We need the shell of a children's mountain bike rear hub, 2,000 a year, in our red. Datum: the wheel's centre plane, plus toward the chain.

- Two 15 x 28 x 7 mm bearings, at -54 to -47 and +6 to +13 mm. An 18 mm axle collar runs between them.
- A knurled steel ratchet ring, 44.1 mm outside, at +14 to +23, then a 47 mm seal up to +27. The largest sprocket starts at +27.5.
- A brake rotor on a face at -52: 34 mm bore, 1.8 mm thick, six M5 x 10 screws on a 44 mm circle.
- 28 spokes, 2 mm thick with 3.8 mm heads, half of them at -33 and half at +19 mm, on 62 mm circles half a pitch apart.

Pedalling brings 84 N·m through the ratchet ring, braking 87 N·m through the rotor. Rain and mud.

A round part with several bores in line is lathe work. I turn it from 6061-T6 bar, drill it and anodise it red, with the seats masked.

The bearing seats are 27.98 mm, a light press. The 24 mm bore between them forms both shoulders and clears the axle's collar. The barrel is 30 mm outside, so its wall is 3 mm, and 87 N·m of braking twists it to about 28 MPa.

At the drive end the shell grows to 52 mm. That leaves 4 mm of metal round the ratchet ring, which is pressed in 0.1 mm tight, its knurl biting. The shell ends at +27, clear of the sprocket.

The brake end is a thick boss, 53 mm across, deep enough for 10 mm holes. Each rotor screw passes on about 660 N. A 33.8 mm pilot centres the rotor.

The flanges are 70 mm across and 3 mm thick. Spoke holes are 2.7 mm, countersunk from outside to seat heads and elbows.

CAD program (CadQuery, mm):

```python
"""Rear hub."""

import cadquery as cq

BEARING_FIT = 0.02
SPOKES = 28
FLANGE_D, FLANGE_T, SPOKE_PCD, SPOKE_HOLE, NEAR_FLANGE, FAR_FLANGE = 70, 3, 62, 2.7, 19, 33
SPOKE_SINK = 4.2
FLANGE_TAPER = 1
HUB_BEARING_D = 28
HUB_BEARING_W = 7
HUB_SEAT = HUB_BEARING_D - BEARING_FIT
HUB_INSIDE = 24
REAR_ROTOR = -52
ROTOR_PCD = 44
ROTOR_BOLTS = 6
ROTOR_PILOT = 2
RATCHET_AT = 14
RATCHET_W = 9
RATCHET_D = 44
SEAL_D = 47
SEAL_W = 4
SEAL_AT = RATCHET_AT + RATCHET_W


def turned(*corners):
    """A solid about Z through corners (diameter, z) or (diameter, z, radius)."""
    points = [(c[0] / 2, c[1]) for c in corners]
    sketch = cq.Sketch().polygon([*points, points[0]])
    for d, z, radius in (c for c in corners if len(c) == 3):
        sketch = sketch.reset().vertices(cq.selectors.NearestToPointSelector((d / 2, z, 0))).fillet(radius)
    return cq.Workplane("XZ").placeSketch(sketch.reset()).revolve(360, (0, 0, 0), (0, 1, 0))


def spoke_holes(drill, z, start):
    """Every other spoke hole, drilled from the outer face of one flange."""
    return (
        cq.Workplane("XY", origin=(0, 0, z))
        .polarArray(SPOKE_PCD / 2, start, 360, SPOKES // 2)
        .eachpoint(lambda loc: drill.val().moved(loc))
    )


end = REAR_ROTOR - ROTOR_PILOT
mouth, seat = SEAL_AT + SEAL_W, RATCHET_AT - 1 - HUB_BEARING_W
far_low, far_high = -FAR_FLANGE - FLANGE_T / 2, -FAR_FLANGE + FLANGE_T / 2
near_low, near_high = NEAR_FLANGE - FLANGE_T / 2, NEAR_FLANGE + FLANGE_T / 2

# The outer face of each flange tapers from the holes to the rim, as the spokes lean
hub = turned(
    (HUB_INSIDE, end + HUB_BEARING_W), (HUB_SEAT, end + HUB_BEARING_W), (HUB_SEAT, end),
    (33.8, end), (33.8, REAR_ROTOR), (53, REAR_ROTOR),
    (53, far_low, 3), (SPOKE_PCD, far_low), (FLANGE_D, far_low + FLANGE_TAPER), (FLANGE_D, far_high),
    (30, far_high, 8), (30, seat - 6, 8), (52, RATCHET_AT - 4, 4),
    (52, near_low, 3), (FLANGE_D, near_low), (FLANGE_D, near_high - FLANGE_TAPER), (SPOKE_PCD, near_high),
    (52, near_high), (52, mouth),
    (SEAL_D, mouth), (SEAL_D, SEAL_AT), (RATCHET_D, SEAL_AT), (RATCHET_D, RATCHET_AT),
    (HUB_SEAT, RATCHET_AT), (HUB_SEAT, seat), (HUB_INSIDE, seat),
)

# A countersunk spoke hole, with room for the head above the flange
drill = turned(
    (0, -FLANGE_T - 0.5), (SPOKE_HOLE, -FLANGE_T - 0.5), (SPOKE_HOLE, (SPOKE_HOLE - SPOKE_SINK) / 2),
    (SPOKE_SINK, 0), (SPOKE_SINK, FLANGE_T), (0, FLANGE_T),
)

rotor_bolts = (
    cq.Workplane("XY", origin=(0, 0, REAR_ROTOR))
    .polarArray(ROTOR_PCD / 2, 0, 360, ROTOR_BOLTS)
    .circle(5 / 2)
    .extrude(10)
)

result = (
    hub
    .cut(spoke_holes(drill, near_high, 0.5 * 360 / SPOKES))
    .cut(spoke_holes(drill.mirror("XY"), far_low, 1.5 * 360 / SPOKES))
    .cut(rotor_bolts)
)
```
